This pin hinges a plastic pull rod to its crank in a load break switch, one per pole.
- The crank has two arms, each 5 mm thick and 20 mm apart inside, with 8 mm reamed holes in line.
- The rod's eye, 19 mm wide with an 8.1 mm bore, swings on the pin between them.
- The rod stops the closing blades, which loads the pin with an estimated 1.7 kN at each of 2,000 operations.
- The rod is fitted and removed by hand, with ordinary tools, once the crank is in the frame.
- Dry indoor air. Yearly need: 6,000.

The pin is held at both ends, so each arm takes 850 N. Between the middle of an arm and the spread load of the eye the lever is 7.75 mm: 850 x 7.75 / 48.4 mm³ = 136 MPa in bending. C45 carries that with a good margin, and it turns from bar in one pass with the head.

The shank is 7.9 mm, so it pushes through the 8 mm holes by hand. A head of 12 x 3 mm stops it on one side. On the other side a groove, 6 mm across at its floor, takes a snap-on clip, so the rod comes off without disturbing the crank.

The groove begins 30.3 mm from the head. Crank and gap measure 30 mm, so 0.3 mm of play remains and the clip isn't clamped. Zinc plating is enough in a dry room.

The part in FreeCAD (millimetres):

```python
"""Crank pin."""

import FreeCAD as App
import Part
from FreeCAD import Vector

CRANK_T = 5
CRANK_GAP = 20
CRANK_PIN_D = 8
E_CLIP = {4: (9, 0.7), 5: (11, 0.7), 6: (12, 0.7), 8: (16, 1), 10: (20, 1.2)}


def turned(start, *steps, lead=0.5):
    """The half section of a round piece along z: from start, each step is (diameter, up to). Both ends are chamfered by lead."""
    rim, z = [], start
    for d, to in steps:
        rim, z = rim + [(d / 2, z), (d / 2, to)], to
    first, last = rim[0][0], rim[-1][0]
    rim = [(first - lead, start), (first, start + lead), *rim[1:-1], (last, z - lead), (last - lead, z)]
    points = [Vector(x, 0, h) for x, h in [*rim, (0, z), (0, start)]]
    return Part.Face(Part.makePolygon(points + points[:1]))


def groove(size, at, d):
    """Steps of a pin of diameter d up to and through the groove of a DIN 6799 clip."""
    return (d, at), (size, at + E_CLIP[size][1] + 0.05)


def headed_pin(d, grip, clip, head=3):
    """The head bears on z = 0; the clip's groove begins at grip."""
    section = turned(-head, (d + 4, 0), *groove(clip, grip, d - 0.1), (d - 0.1, grip + head + 0.5))
    return section.revolve(Vector(0, 0, 0), Vector(0, 0, 1), 360)


def make_crank_pin():
    return headed_pin(CRANK_PIN_D, CRANK_GAP + 2 * CRANK_T + 0.3, 6)


result = make_crank_pin()
Part.show(result)
```
